The last gear of a toy's wheel drive sits on the wheel's axle and turns it. It runs at 213 rpm in greased surroundings. If a child holds the wheel, the stalled motor puts 118 mN m through it.

It is driven by a nylon idler: 38 teeth, module 0.5, 20° pressure angle, profile shift -0.3, centre distance 14.5 mm. The ratio needs 20 teeth here.

Along the axle, from the inner thrust face at 0: the idler's teeth span 3.95 to 9.75 mm, the outer thrust face is at 9.9, and the axle has a 3.2 mm collar from 8.95 to 9.75. The axle is 2 mm steel, knurled inboard of the collar. The housing leaves a 12 mm bore round the teeth.

Quantity: 400,000 a year.

Running against nylon, I choose acetal: the pair wears well, and a moulded gear needs no cutting at 400,000 a year.

The idler's shift of -0.3 sets mine at +0.3, which keeps the 14.5 mm centre distance and thickens my tooth roots. The stalled load is 118 / 5 = 24 N at the pitch radius. Over the full 5.8 mm face, with a form factor of 0.32, that is 24 / (5.8 x 0.5 x 0.32) = 26 MPa, well under acetal's strength.

The bore is 1.96 mm, a 0.04 mm press on the knurl. A 4.6 mm hub extends it to 8.55 mm of grip and keeps the gear square. A recess takes the collar, so the gear is pressed until it seats and ends flush with the collar. Hub and face leave 0.15 mm to each thrust face. The tips are 11.3 mm across, 0.35 mm clear of the housing all round.

CAD program (CadQuery, mm):

```python
"""Axle gear. z runs outward along the axle; the inner thrust face is at z = 2.85."""

import math
import cadquery as cq

RIB_DRAFT = 0.7  # bosses and ribs
GAP = 0.1
GRIP = 0.04  # press fits are this much tight
MODULE, PRESSURE, SHIFT, THINNING = 0.5, 20, 0.3, 0.04  # thinned teeth give the backlash
AXLE_T = 20
AXLE_D = 2
AXLE_COLLAR = (3.2, 0.8)
GEAR_END = 12.6
HUB_FROM = 3
FACE_W = 5.8


def tan(degrees):
    return math.tan(math.radians(degrees))


def polar(r, degrees):
    return r * math.cos(math.radians(degrees)), r * math.sin(math.radians(degrees))


def turned(profile):
    """A solid of revolution from (radius, length) points; the profile is closed on the axis."""
    points = [(0, profile[0][1]), *profile, (0, profile[-1][1])]
    return cq.Workplane("XZ").polyline(points).close().revolve(360, (0, 0, 0), (0, 1, 0))


def pin(d, z0, z1, draft=RIB_DRAFT):
    """A round of diameter d at z0 that widens toward z1."""
    return turned([(d / 2, z0), (d / 2 + abs(z1 - z0) * tan(draft), z1)])


def bore(d, mouth, end):
    """A hole with a lead-in at its mouth."""
    way, r = math.copysign(1, end - mouth), d / 2
    return turned([(r + 0.3, mouth - way * 0.05), (r, mouth + way * 0.25), (r, end)])


def involute(r, base):
    angle = math.acos(min(base / r, 1))
    return math.tan(angle) - angle


def half_tooth(teeth, shift, r):
    """Half the angle, in radians, that a tooth fills at radius r."""
    pitch = MODULE * teeth / 2
    base = pitch * math.cos(math.radians(PRESSURE))
    return (MODULE * (math.pi / 2 + 2 * shift * tan(PRESSURE)) - THINNING) / (2 * pitch) + involute(pitch, base) - involute(r, base)


def toothed(teeth, shift, z):
    """The outline of a spur gear with a tooth on +x."""
    pitch = MODULE * teeth / 2
    root, tip = pitch - MODULE * (1.25 - shift), pitch + MODULE * (1 + shift)
    start = pitch * math.cos(math.radians(PRESSURE))
    middle = (start + tip) / 2

    def at(k, side, r):
        return polar(r, 360 * k / teeth + side * math.degrees(half_tooth(teeth, shift, r)))

    outline = cq.Workplane("XY", origin=(0, 0, z)).moveTo(*at(0, -1, root))
    for k in range(teeth):
        if k:
            outline = outline.lineTo(*at(k, -1, root))
        outline = (
            outline.lineTo(*at(k, -1, start))
            .threePointArc(at(k, -1, middle), at(k, -1, tip))
            .lineTo(*at(k, 1, tip))
            .threePointArc(at(k, 1, middle), at(k, 1, start))
            .lineTo(*at(k, 1, root))
        )
    return outline.close()


def make_axle_gear():
    seat = GEAR_END - AXLE_COLLAR[1]
    return (
        toothed(AXLE_T, SHIFT, GEAR_END - FACE_W)
        .extrude(FACE_W)
        .union(pin(4.6, HUB_FROM, GEAR_END - 1))
        .cut(pin(AXLE_COLLAR[0] + 2 * GAP, seat, GEAR_END + 1))
        .cut(bore(AXLE_D - GRIP, seat, 0))
    )


result = make_axle_gear()
```
